A plastic cable chain, 176 mm wide, rolls down onto the floor of a painted sheet trough and lifts off again all day. The floor needs a surface that this won't wear through. Your piece covers the middle length of trough: 2,024 mm long, 206 mm wide inside, with 2 mm radii where the walls rise.

Distances along run from the near end. Screws pass through the trough's floor 24.5 mm from each end, 50 mm either side of the centre line. Four more hold the chain's fixed end, at 79.5 and 189.5 mm, 79 mm either side. All are M6. Cables come up through a slot in the floor, 132 across by 136 along, with 10 mm corners and its centre at 137.5 mm. A rubber edge trim for 3 mm in total clips round it; the trough's floor is 2 mm. Coolant drips in. 100 a year.

Paint would rub off under the chain and then rust. Bare galvanised sheet has no paint to lose and stands the drips, so the liner is a separate strip of it that can be replaced without a new trough.

The trim settles the thickness: 3 mm less the trough's 2 mm leaves 1 mm. Between the bend radii the floor is flat for 202 mm. At 200 mm wide the strip lies flat and still reaches 12 mm past the chain on each side.

It needs no fixings of its own. Eight 6.6 mm holes let the screws of trough and chain end pass, and these clamp it. The slot repeats the trough's, so the trim grips both sheets and covers both cut edges. Holes, slot and 2 mm corners are laser-cut in one go, and nothing is bent.

CAD program (FreeCAD, mm):

```python
"""Middle liner.

The solid's y is taken from the middle of its length, so its near end lies at y = -1012. SEAMS, STAND_Y, CHAIN_Y and DROP_Y
are measured along the whole track, on which that near end lies at 1975.5.
"""

import FreeCAD as App
import Part
from FreeCAD import Vector

LENGTH = 5500  # of the whole track, between the plates that close its ends
SEAMS, SEAM_GAP = (0, 1975, 4000, LENGTH), 1
TROUGH_T = 2
TROUGH_ENDS = (35, *SEAMS[1:3], LENGTH - 35)
STAND_IN = 50
STAND_Y = (TROUGH_ENDS[0] + STAND_IN, *TROUGH_ENDS[1:3], TROUGH_ENDS[3] - STAND_IN)
STAND_SCREWS = [(x, y) for x in (-50, 50) for y in (-25, 25)]
LINER_W, LINER_T = 200, 1  # bare galvanised strip on which the chain lies
CHAIN_Y = 2220
END_SCREW_X = (-79, 79)
FIXED_END_SCREW_Y = (-165, -55)
DROP_Y, DROP, DROP_R = (218, CHAIN_Y - 107), (132, 136), 10
CLEAR = {4: 4.5, 5: 5.5, 6: 6.6, 8: 9, 10: 11, 12: 13.5, 16: 17.5, 20: 22}


def rounded_box(width, length, height, r, y=0):
    box = Part.makeBox(width, length, height, Vector(-width / 2, y - length / 2, 0))
    return box.makeFillet(r, [e for e in box.Edges if e.BoundBox.ZLength > height / 2])


def holes(points, d):
    return [Part.makeCylinder(d / 2, LINER_T + 2, Vector(x, y, -1)) for x, y in points]


TROUGH_SCREWS = [(x, y0 + y) for y0 in STAND_Y for x, y in STAND_SCREWS]
FIXED_END_SCREWS = [(x, CHAIN_Y + y) for x in END_SCREW_X for y in FIXED_END_SCREW_Y]


def trough_length(n):
    return TROUGH_ENDS[n + 1] - TROUGH_ENDS[n] - SEAM_GAP


def trough_middle(n):
    return (TROUGH_ENDS[n] + TROUGH_ENDS[n + 1]) / 2


def in_trough(n, y):
    return TROUGH_ENDS[n] < y < TROUGH_ENDS[n + 1]


def trough_holes(n):
    return [(x, y - trough_middle(n)) for x, y in TROUGH_SCREWS + FIXED_END_SCREWS if in_trough(n, y)]


def liner_strip(n):
    strip = rounded_box(LINER_W, trough_length(n), LINER_T, 2)
    return strip.cut(holes(trough_holes(n), CLEAR[6]))


def cable_slot(n):
    return rounded_box(*DROP, TROUGH_T, DROP_R, DROP_Y[n] - trough_middle(n))


liner = liner_strip(1).cut(cable_slot(1))

result = liner
Part.show(result)
```
